- Holds a depth camera upright at the front of a mobile robot's base, looking level ahead.
- Datum: the top of the floor plate, the robot's centre line and the plane of the camera's back.
- Camera: 90 × 25 × 25 mm, 72 g. Its back has two M3 threads, 7 mm deep and 45 mm apart, 48 mm above the floor plate. Its cable leaves the back between them.
- Floor plate: two M4 threads, 18 mm either side of the centre line and 20 mm behind the camera's back.
- Room: 72 mm wide between the ears of two electrical boxes; a computer stands 65 mm behind the camera's back.
- Indoor use, with jolts from floor joints. 40 a year.

A 72 g camera needs a firm, square seat and little strength, so one bent strip will do. It is cut by laser from 1.9 mm 5052 sheet, which bends without cracking at the 1.9 mm inner radius, then bent once and drilled.

The strip is 60 mm wide. That leaves 7.5 mm from each camera hole's centre to the edge, and 6 mm to the boxes' ears on either side. The upright is 58 mm tall and ends 10 mm above the camera's screws. The foot runs 28 mm back, behind the camera, so its two screws can be reached from above.

Holes of 3.4 and 4.5 mm leave some play to square the camera up. A 10 mm hole between the camera's screws passes the cable straight out of its back.

The model, in build123d:

```python
"""Camera foot. Its origin is on the ground, under the middle of the robot's base: the floor plate's top is at z = 26.96,
and the camera's back at y = -329. The camera looks along -y."""

import math
from build123d import *

PAN_Z = 20
FORMED = 2.2  # wall of the pan under the floor plate
CLEAR = {2: 2.4, 3: 3.4, 4: 4.5, 5: 5.5, 6: 6.6, 8: 9}  # ISO 273, medium
BASE_EYE = 75
CAMERA_HOLES = 45
THIN = 1.9
FLOOR_T = 4.76
FLOOR_Z = PAN_Z + FORMED
FLOOR_TOP = FLOOR_Z + FLOOR_T
BASE_CAMERA_Y = -329


def outline(corners):
    """A face through corners (u, v) or (u, v, radius)."""
    points, ends = [Vector(*c[:2]) for c in corners], []
    for k, corner in enumerate(corners):
        here = points[k]
        if len(corner) < 3 or not corner[2]:
            ends.append((here, None, here))
            continue
        back, on = (points[k - 1] - here).normalized(), (points[(k + 1) % len(points)] - here).normalized()
        half = math.radians(back.get_angle(on)) / 2
        run = corner[2] / math.tan(half)
        ends.append((here + back * run, here + (back + on).normalized() * (corner[2] / math.sin(half) - corner[2]), here + on * run))
    edges = []
    for (start, middle, end), following in zip(ends, ends[1:] + ends[:1]):
        edges += [Edge.make_three_point_arc(start, middle, end)] if middle else []
        edges += [Edge.make_line(end, following[0])] if (end - following[0]).length > 1e-6 else []
    face = Face(Wire(edges))
    return face if face.normal_at().Z > 0 else -face


def prism(shape, plane, start, end):
    face = shape if isinstance(shape, Face) else outline(shape)
    return Solid.extrude(plane.offset(start) * face, plane.z_dir * (end - start))


def along_x(shape, x0, x1):
    """An outline in (y, z), extruded."""
    return prism(shape, Plane.YZ, x0, x1)


def join(*solids):
    add(list(solids), clean=False)


def remove(*solids):
    add(list(solids), mode=Mode.SUBTRACT, clean=False)


Y = Vector(0, 1, 0)
Z = Vector(0, 0, 1)


def on_y(points, y):
    return [Vector(u, y, v) for u, v in points]


def on_z(points, z):
    return [Vector(u, v, z) for u, v in points]


def rods(points, way, d, length):
    return [Solid.make_cylinder(d / 2, length, Plane(Vector(point), z_dir=way)) for point in points]


def drill(points, way, d, depth):
    remove(*rods(points, way, d, depth))


def camera_holes(z):
    return [(-CAMERA_HOLES / 2, z), (CAMERA_HOLES / 2, z)]


def both(points):
    """Points, each also mirrored in x."""
    return [(side * x, y) for x, y in points for side in (1, -1)]


CAMERA_FOOT = both([(18, BASE_CAMERA_Y + 20)])
CAMERA_ANGLE = (30, 28, BASE_EYE + 10)  # half width, foot and top

y, z, t, (half, depth, top) = BASE_CAMERA_Y, FLOOR_TOP, THIN, CAMERA_ANGLE
with BuildPart() as foot:
    join(along_x([(y, top), (y, z, 2 * t), (y + depth, z), (y + depth, z + t), (y + t, z + t, t), (y + t, top)], -half, half))
    drill(on_y(camera_holes(BASE_EYE), y), Y, CLEAR[3], t)
    drill([(0, y, BASE_EYE)], Y, 10, t)
    drill(on_z(CAMERA_FOOT, z), Z, CLEAR[4], t)

result = foot.part
```
